- One sheet of a servo motor's stator. A stack is 72 mm long, and 4.32 million sheets a year make 30,000 stacks.
- Magnetic job: twelve teeth for a ten-pole rotor, 1.13 mWb a pole over the stack, 125 Hz rated and 250 Hz at most.
- All sizes are from the motor's axis. Rotor: 80.8 mm across, turning inside.
- Housing: an aluminium bore of 120 mm. It must grip the stack from cold up to 110 °C, although aluminium outgrows iron by 0.00137 mm/K on this diameter.
- A 4 mm dowel comes in radially over one tooth, down to radius 57.
- Coils: 50 turns of 0.85 mm wire on each tooth, laid by a needle that needs 2.6 mm between neighbouring coils.
- End insulators: one 2.4 mm peg at radius 54.3 on every tooth's middle line.

The flux sets the iron. A tooth 11 mm wide carries a pole's 1.13 mWb at 1.13/(11 × 72) = 1.4 T. The yoke carries half of it, so 5.6 mm behind the slots gives 1.4 T again. At up to 250 Hz, 0.5 mm sheet of M400-50A keeps eddy currents in bounds, and its bonding varnish joins the stack without welds.

The ring is whole, because a progressive die can punch holes, slots and bore and then blank the outside in one strip. That asks for a mouth the needle can use: 3 mm. The bore of 82 mm leaves 0.6 mm to the rotor.

The outside is 120.2 mm. Of that 0.2 mm fit, 0.08 mm is left at 110 °C. A notch 4.1 mm wide, with its floor at radius 56.8, takes the dowel and first lines the sheets up in the stacking jig. Twelve 2.5 mm holes take the pegs.

CAD program (FreeCAD, mm):

```python
"""Stator lamination."""

import math
import FreeCAD as App
import Part
from FreeCAD import Vector

FRAME = 130
CORE_DRAFT = 3
STATOR_BORE = 120
LOCK_PIN_D = 4
LOCK_PIN_L = 8
SHEET = 0.5
SLOTS, STATOR_ID, SHRINK_FIT = 12, 82, 0.2  # 0.08 of the fit is left at 110 C, and it lets go at 165 C
TOOTH_W, TIP_BACK, YOKE, SLOT_MOUTH, SLOT_R = 11, 42.3, 52.7, 3, 0.9
PEG_Y = 54.3
PEG_HOLE = 2.5
NOTCH_W, NOTCH_FLOOR, NOTCH_R = LOCK_PIN_D + 0.1, FRAME / 2 - LOCK_PIN_L - 0.2, 0.3
ORIGIN, UP = Vector(0, 0, 0), Vector(0, 0, 1)


def lean(depth, angle=CORE_DRAFT):
    return abs(depth) * math.tan(math.radians(angle))


def polar(radius, angle):
    return radius * math.cos(math.radians(angle)), radius * math.sin(math.radians(angle))


def swung(point, angle):
    c, s = polar(1, angle)
    return point[0] * c - point[1] * s, point[0] * s + point[1] * c


HALF_SLOT = 180 / SLOTS
TEETH = [2 * HALF_SLOT * k for k in range(SLOTS)]  # a tooth lies at the top, under the dowel


def slot_wall(inset, lip):
    """The wall of a slot that lies on +y, from one lip round to the other, inset from the iron."""
    side = [swung(p, HALF_SLOT) for p in ((lip, TIP_BACK + inset), (TOOTH_W / 2 + inset, TIP_BACK + inset), (TOOTH_W / 2 + inset, YOKE - inset))]
    return [*side, (0, (YOKE - inset) / math.cos(math.radians(HALF_SLOT))), *[(-x, y) for x, y in side[::-1]]]


SLOT_LIP = lean(TIP_BACK, HALF_SLOT) - SLOT_MOUTH / 2 / math.cos(math.radians(HALF_SLOT))
SLOT = [(-SLOT_MOUTH / 2, STATOR_ID / 2 - 2), *slot_wall(0, SLOT_LIP), (SLOT_MOUTH / 2, STATOR_ID / 2 - 2)]
PEG_HOLES = [swung((0, PEG_Y), a) for a in TEETH]


def upright_edges(shape):
    return [e for e in shape.Edges if abs(e.CenterOfMass.z - SHEET / 2) < 1e-6]


def stator_iron(d):
    points = [Vector(x, y, 0) for x, y in SLOT[::-1]]
    slot = Part.Face(Part.makePolygon(points + points[:1])).extrude(UP * SHEET)
    corners = [e for e in upright_edges(slot) if abs(e.CenterOfMass.x) > SLOT_MOUTH or e.CenterOfMass.y > YOKE]
    slot = slot.makeFillet(SLOT_R, corners)

    # the seams of the cylinders lie where the notch and a slot mouth cut them away
    iron = Part.makeCylinder(d / 2, SHEET).rotated(ORIGIN, UP, 90)
    iron = iron.cut(Part.makeCylinder(STATOR_ID / 2, SHEET).rotated(ORIGIN, UP, HALF_SLOT))
    return iron.cut([slot.rotated(ORIGIN, UP, a + HALF_SLOT) for a in TEETH])


lamination = stator_iron(STATOR_BORE + SHRINK_FIT)
lamination = lamination.cut([Part.makeCylinder(PEG_HOLE / 2, SHEET, Vector(x, y, 0)) for x, y in PEG_HOLES])

notch = Part.makeBox(NOTCH_W, NOTCH_W, SHEET, Vector(-NOTCH_W / 2, NOTCH_FLOOR, 0))
notch = notch.makeFillet(NOTCH_R, upright_edges(notch))  # for the key of the stacking jig, and then the housing's dowel
lamination = lamination.cut(notch)

result = lamination
Part.show(result)
```
